This housing holds a battery on the back of a 66 x 54 x 1.2 mm circuit board and goes on and off by hand with at most 30 N. Datum: the board's front left corner, x along the 66. Notches in the board: back edge, x 30.6, 19.6 wide, 2.3 deep; front edge, x 35.5, 10.3 wide, 4.6 deep. Screw heads 4 across and 1.6 high face the housing at (7.3, 3.1), (62.3, 3.1) and (62.3, 50.9). Foam strips in the 0.5 mm gap press with 9 N. Inside lie a 61 x 40 x 4.2 cell from x 0.6, centred on y 28.1, its last 3 mm at the right only a 0.4 mm thick sealed edge with its upper face 4.3 mm below the board's top, and a 13 x 35 board centred on (69.5, 33.2), its back left corner cut away 3.2 in x and 5.7 in y to clear the screw pocket. Five 0.8 mm wires enter at the right, y 47.3. A 1 mm lid closes the far side, 7.3 mm below the board's top. Air to 45 °C; V-0; 50,000 a year.

PC-ABS V0, injection moulded, suits the volume and can flex. The top is 1 mm and the side walls 1.2 mm, with 1° of draft.

An 18.4 mm wide rigid hook takes the back notch. Its lip and the case's back edge are bevelled, so the board enters at a slant. At the front, a finger only 7.3 mm tall would strain about 2% at 1 mm thickness when moved 0.7 mm. I stand it on a bow 45 mm long, about 2 mm thick and fast at both ends, for an estimated 1%. The barbs overlap the board by 0.7 mm and have 30° ramps.

Cores from the open side form the lip and barbs, so the mould needs no slides. A 1 mm wall keeps the hook's shaft apart from the cell.

A pocket clears the back screw head by 0.3 mm at rest; the front two pass beside the case. A notch in the rim takes the wires.

The part in CadQuery (millimetres):

```python
"""Pack case. x and y run from the board's front left corner; z is 0 at the lid's outer face and 8.3 at the board's top."""

import cadquery as cq
from math import radians, tan

DRAFT, CATCH_DRAFT, SHUT_OFF = 1, 0.6, 3
PACK_LEFT, PACK_RIGHT, PACK_FRONT, PACK_BACK = -1, 78, 6.5, 52.9
NARROW_FRONT, PACK_R, TOP_R = 13.5, 0.8, 0.6
STEP_X = 65  # end of the wide part
PACK_H, LID_T, WALL, SIDE, INNER_R = 6.6, 1, 1, 1.2, 0.3
CEILING, WALL_LEAN = PACK_H - WALL, (PACK_H - LID_T) * tan(radians(DRAFT))
POCKET_W, POCKET_L, POCKET_DEPTH = 5, 4.5, 1.4  # room for one screw head
BEVEL_W, BEVEL_H = 1.2, 0.6  # on the back edge, so that the board rolls out of the hook
CUSHION_GAP = 0.5
LEDGE_L, LEDGE_H, LEDGES = 36, 0.2, [(3, 27), (57, 27)]
BOARD_L = 66
BOARD_W = 54
BOARD_T = 1.2
BOARD_Z = PACK_H + CUSHION_GAP
BOARD_TOP = BOARD_Z + BOARD_T
HOOK_X, HOOK_NOTCH, CLIP_X, CLIP_NOTCH = 30.6, 2.3, 35.5, 4.6
POST_LEFT, POST_RIGHT, POST_INSET = 7.3, 62.3, 3.1
STANDOFFS = [(POST_LEFT, POST_INSET), (POST_RIGHT, POST_INSET), (POST_RIGHT, BOARD_W - POST_INSET)]
EDGE = 0.2
HOOK_W, HOOK_Y, HOOK_BACK, HOOK_T = 18.4, 49.8, 53.3, 1.2
LIP_BEVEL, LIP_RISE, NOTCH_PLAY = 0.9, 0.4, 0.1
CLIP_W, CLIP_TOP, FINGER_Y, FINGER_T = 9.2, BOARD_TOP + 1.9, 0.8, 1.3
BARB, RAMP, RAMP_H, SLOT_W, SLOT_Y = 0.7, 30, 1.6, 2.7, 3.8
BOW_L, BOW_T, BOW_Y = 45, 2.1, 4.4  # the clip's spring
SHAFT_FRONT, SHAFT_BACK = HOOK_Y - 0.3, BOARD_W - HOOK_NOTCH + 2 * NOTCH_PLAY  # for the core under the lip
BATTERY_WAYS = 5
WIRE_PITCH = 0.95
LEAD_Y = 47.3
LEAD_W = BATTERY_WAYS * WIRE_PITCH
ENTRY_W = LEAD_W + 1.2
ENTRY_H = 1.5
ENTRY_FLARE = 20


def pack_plan(inset):
    """The pack's outline, drawn in by inset."""
    left, right, back = PACK_LEFT + inset, PACK_RIGHT - inset, PACK_BACK - inset
    front, narrow, step = PACK_FRONT + inset, NARROW_FRONT + inset, STEP_X - inset
    return (
        cq.Sketch()
        .polygon([(left, front), (step, front), (step, narrow), (right, narrow),
                  (right, back), (left, back), (left, front)])
        .vertices()
        .fillet(max(PACK_R - inset, 0.5))
    )


def rounded_block(origin, width, length, radius, height, taper):
    """A drafted block with rounded corners, centred on origin in plan."""
    plan = cq.Sketch().rect(width, length).vertices().fillet(radius)
    return cq.Workplane("XY", origin=origin).placeSketch(plan).extrude(height, taper=taper)


def wedge(x, width, bottom, top, front, back):
    """A block whose ends lean in at the shut-off angle; width is at the board's top, front and back are (y at the root, lean)."""
    block = cq.Workplane("XY")
    for z in (bottom, top):
        y0 = front[0] + (z - bottom) * tan(radians(front[1]))
        y1 = back[0] - (z - bottom) * tan(radians(back[1]))
        block = block.copyWorkplane(cq.Workplane("XY", origin=(x, (y0 + y1) / 2, z))).rect(
            width + 2 * (BOARD_TOP - z) * tan(radians(SHUT_OFF)), y1 - y0
        )
    return block.loft()


def catch_cores():
    """The rooms under the hook's bevelled lip, the clip's barbs and its finger tab, which the mould reaches from below."""
    lip = (
        cq.Workplane("YZ", origin=(HOOK_X, HOOK_Y + LIP_BEVEL, BOARD_TOP))
        .polyline([(0, 0), (HOOK_T * 2, 0), (HOOK_T * 2, 2 * LIP_RISE), (-2 * LIP_BEVEL, 2 * LIP_RISE)])
        .close()
        .extrude(HOOK_W, both=True)
    )
    throat = wedge(HOOK_X, HOOK_W, LID_T, BOARD_TOP + 2 * LIP_RISE,
                   (SHAFT_FRONT, CATCH_DRAFT), (SHAFT_BACK, CATCH_DRAFT)).cut(lip)
    return [throat,
            wedge(CLIP_X, CLIP_W, LID_T, BOARD_TOP, (BOW_Y, CATCH_DRAFT), (PACK_FRONT - 0.5, SHUT_OFF)),
            wedge(CLIP_X, CLIP_W, LID_T, CLIP_TOP - FINGER_T, (FINGER_Y - 2, SHUT_OFF), (BOW_Y - BOW_T, CATCH_DRAFT))]


def lead_entry():
    # A notch in the end wall's rim, flared where the lead turns up
    slope = tan(radians(ENTRY_FLARE))
    above = (
        cq.Workplane("XZ", origin=(PACK_RIGHT - SIDE, LEAD_Y, LID_T + ENTRY_H))
        .polyline([(-SIDE, -SIDE * slope), (2 * SIDE, 2 * SIDE * slope), (2 * SIDE, 2 * ENTRY_H), (-SIDE, 2 * ENTRY_H)])
        .close()
        .extrude(ENTRY_W, both=True)
    )
    return (
        cq.Workplane("XY", origin=(PACK_RIGHT - SIDE / 2, LEAD_Y, LID_T))
        .rect(SIDE + 1, ENTRY_W)
        .extrude(2 * ENTRY_H, taper=SHUT_OFF)
        .cut(above)
    )


def case_hollow():
    # The inside of the case
    depth = CEILING - LID_T
    # A wall parts the cell's room from the shaft under the hook
    shaft = rounded_block((HOOK_X, PACK_BACK - WALL, LID_T), HOOK_W + 3 * WALL,
                          2 * (PACK_BACK - SHAFT_FRONT), WALL, depth, -DRAFT)
    pocket = rounded_block((*STANDOFFS[2], CEILING), POCKET_W + 2 * WALL,
                           2 * (POCKET_L + WALL), 1 + WALL, -POCKET_DEPTH, DRAFT)
    return (
        cq.Workplane("XY", origin=(0, 0, LID_T))
        .placeSketch(pack_plan(SIDE))
        .extrude(depth, taper=DRAFT)
        .cut(shaft)
        .faces(">Z").edges().fillet(INNER_R)
        .cut(pocket)
        .union(lead_entry())
    )


barb_y, height = CLIP_NOTCH + BARB, PACK_H - LID_T

case = (
    cq.Workplane("XY", origin=(0, 0, LID_T))
    .placeSketch(pack_plan(0))
    .extrude(height, taper=DRAFT)
    .faces(">Z").edges().fillet(TOP_R)
)
case = case.cut(rounded_block((*STANDOFFS[2], PACK_H), POCKET_W, 2 * POCKET_L, 1, -POCKET_DEPTH, DRAFT))

bevel = (
    cq.Workplane("YZ", origin=(PACK_LEFT, PACK_BACK - WALL_LEAN - BEVEL_W, PACK_H))
    .polyline([(0, 0), (2 * BEVEL_W, -2 * BEVEL_H), (2 * BEVEL_W, 0)])
    .close()
    .extrude(BOARD_L - PACK_LEFT)
)
ledges = (
    cq.Workplane("XY", origin=(0, 0, PACK_H))
    .pushPoints(LEDGES)
    .slot2D(LEDGE_L, WALL, 90)
    .extrude(LEDGE_H)
)
case = case.cut(bevel).union(ledges)

# Wide hook, a little proud of the back wall
hook = wedge(HOOK_X, HOOK_W, LID_T, BOARD_TOP + HOOK_T, (HOOK_Y, 0), (HOOK_BACK, DRAFT))
case = case.union(hook.faces(">Z").edges().chamfer(EDGE))

# A bow along the front wall, fast at both ends, is the clip's spring: it bends and twists outward
case = case.union(
    rounded_block((CLIP_X, PACK_FRONT, LID_T), BOW_L, 2 * (PACK_FRONT - BOW_Y + BOW_T), BOW_T, height, CATCH_DRAFT)
).cut(
    rounded_block((CLIP_X, (BOW_Y + PACK_FRONT) / 2, LID_T), BOW_L - 2 * BOW_T, PACK_FRONT - BOW_Y, PACK_R, height, -DRAFT)
)

# Narrow clip in the middle of the bow, with a finger tab and two ramped barbs
shoulders = cq.selectors.BoxSelector(
    (CLIP_X - CLIP_W, FINGER_Y, PACK_H - EDGE), (CLIP_X + CLIP_W, BOW_Y, PACK_H + EDGE)
)
case = (
    case.union(wedge(CLIP_X, CLIP_W, LID_T, CLIP_TOP, (FINGER_Y, 0), (barb_y, 0)))
    .edges(shoulders)
    .fillet(INNER_R)
)
ramp = (
    cq.Workplane("YZ", origin=(CLIP_X, barb_y, CLIP_TOP))
    .polyline([(0, 0), (-RAMP_H * tan(radians(RAMP)), 0), (0, -RAMP_H)])
    .close()
    .extrude(CLIP_W, both=True)
)
slot = cq.Workplane("XY", origin=(CLIP_X, SLOT_Y, BOARD_TOP)).box(SLOT_W, 2, 2, centered=(True, False, False))
case = case.cut(ramp).cut(slot)

for core in [case_hollow(), *catch_cores()]:
    case = case.cut(core)

result = case
```
